Hang a gear motor, and the wheel on its shaft, under the wooden chassis of a small indoor robot. Taking the shaft axis and the gearbox face as datum, the chassis underside is 16 mm above the axis, with M4 bolts 12 and 31 mm inboard of the face and 25 mm to each side. The gearbox is 37 mm across and centred 7 mm below the shaft; its face has six M3 threads, evenly spaced on a 31 mm circle with one at the very top, which screws may enter by 3 mm, and a 12 mm boss round the shaft. The wheel's middle is 36 mm outboard and its hub starts 6.5 mm outboard. The wheel pushes up with 15 N steadily and 45 N when someone presses on the robot. The floor is 50 mm below the axis, and 20 mm must stay free. Two are needed a year.

A foot under the chassis and a web across the gearbox face make an L, so one bend in 2 mm steel does the job. It is laser-cut, bent and zinc-plated.

The 45 N at 36 mm gives 1.6 N m. The foot has a 32 × 20 mm window; beside it and the bolt holes at least 23 mm of width remains, or 15.3 mm³, so the stress stays below about 106 MPa, under half of S235's yield.

The inside bend radius is 2 mm and ends 0.5 mm above the gearbox, whose face therefore seats flat. Four of the six M3 threads are used. M3 × 5 screws through 2 mm of steel enter exactly 3 mm, and their heads stay clear of the hub.

The web tapers from 64 to 34 mm toward its lower end, 24 mm above the floor. The boss has a 12.5 mm hole.

The model, in FreeCAD:

```python
"""Motor bracket. The origin lies on the chassis underside, 16 mm above the shaft axis, in the plane of the gearbox face; +y points outboard."""

import math
import FreeCAD as App
import Part
from FreeCAD import Vector

SIDES = 1, -1
CLEAR_3 = 3.4
CLEAR_4 = 4.5
WHEEL_D = 100
AXLE_Z = WHEEL_D / 2
SHAFT_OFF = 7
BOSS_D = 12
MOTOR_RING = 31
MOTOR_HOLES = [(MOTOR_RING / 2 * math.cos(math.radians(a)), MOTOR_RING / 2 * math.sin(math.radians(a)) - SHAFT_OFF) for a in (30, 150, 210, 330)]
BRACKET_T, BRACKET_BEND, BRACKET_W, BRACKET_FOOT = 2, 2, 64, 38
BRACKET_DROP, BRACKET_TIP_W, BRACKET_SHOULDER = 42, 34, 10
BRACKET_WINDOW, BRACKET_WINDOW_BACK = (32, 20), 21.5
BRACKET_HOLES = [(side * 25, -back) for side in SIDES for back in (12, 31)]
CHASSIS_Z = 66


def near(a, b):
    return abs(a - b) < 1e-4


def prism(points, direction):
    return Part.Face(Part.makePolygon(points + points[:1])).extrude(direction)


def through(shape, points, d):
    return shape.cut([Part.makeCylinder(d / 2, BRACKET_T + 2, Vector(x, y, -BRACKET_T - 1)) for x, y in points])


half, tip = BRACKET_W / 2, BRACKET_TIP_W / 2

section = [(-BRACKET_FOOT, 0), (BRACKET_T, 0), (BRACKET_T, -BRACKET_DROP), (0, -BRACKET_DROP), (0, -BRACKET_T), (-BRACKET_FOOT, -BRACKET_T)]
bracket = prism([Vector(-half, y, z) for y, z in section], Vector(BRACKET_W, 0, 0))
for y, z, radius in ((BRACKET_T, 0, BRACKET_BEND + BRACKET_T), (0, -BRACKET_T, BRACKET_BEND)):
    bend = [e for e in bracket.Edges if near(e.CenterOfMass.y, y) and near(e.CenterOfMass.z, z)]
    bracket = bracket.makeFillet(radius, bend)

outline = [(-half, 0), (-half, -BRACKET_SHOULDER), (-tip, -BRACKET_DROP), (tip, -BRACKET_DROP), (half, -BRACKET_SHOULDER), (half, 0)]
web = prism([Vector(x, -BRACKET_FOOT, z) for x, z in outline], Vector(0, 2 * BRACKET_FOOT, 0))
web = web.makeFillet(6, [e for e in web.Edges if near(e.CenterOfMass.y, 0) and near(e.CenterOfMass.z, -BRACKET_DROP)])
bracket = bracket.common(web).removeSplitter()

corners = [e for e in bracket.Edges if near(e.CenterOfMass.y, -BRACKET_FOOT) and near(abs(e.CenterOfMass.x), half)]
bracket = bracket.makeFillet(4, corners)
bracket = through(bracket, BRACKET_HOLES, CLEAR_4)

length, width = BRACKET_WINDOW
window = Part.makeBox(length, width, BRACKET_T, Vector(-length / 2, -BRACKET_WINDOW_BACK - width / 2, -BRACKET_T))
window = window.makeFillet(4, [e for e in window.Edges if near(e.CenterOfMass.z, -BRACKET_T / 2)])
bracket = bracket.cut(window)

# the face of a 37 mm gear motor
shaft_z = AXLE_Z - CHASSIS_Z
motor = [Part.makeCylinder(BOSS_D / 2 + 0.25, BRACKET_T, Vector(0, 0, shaft_z), Vector(0, 1, 0))]
motor += [Part.makeCylinder(CLEAR_3 / 2, BRACKET_T, Vector(x, 0, shaft_z + z), Vector(0, 1, 0)) for x, z in MOTOR_HOLES]
bracket = bracket.cut(motor)

result = bracket.removeSplitter()
Part.show(result)
```
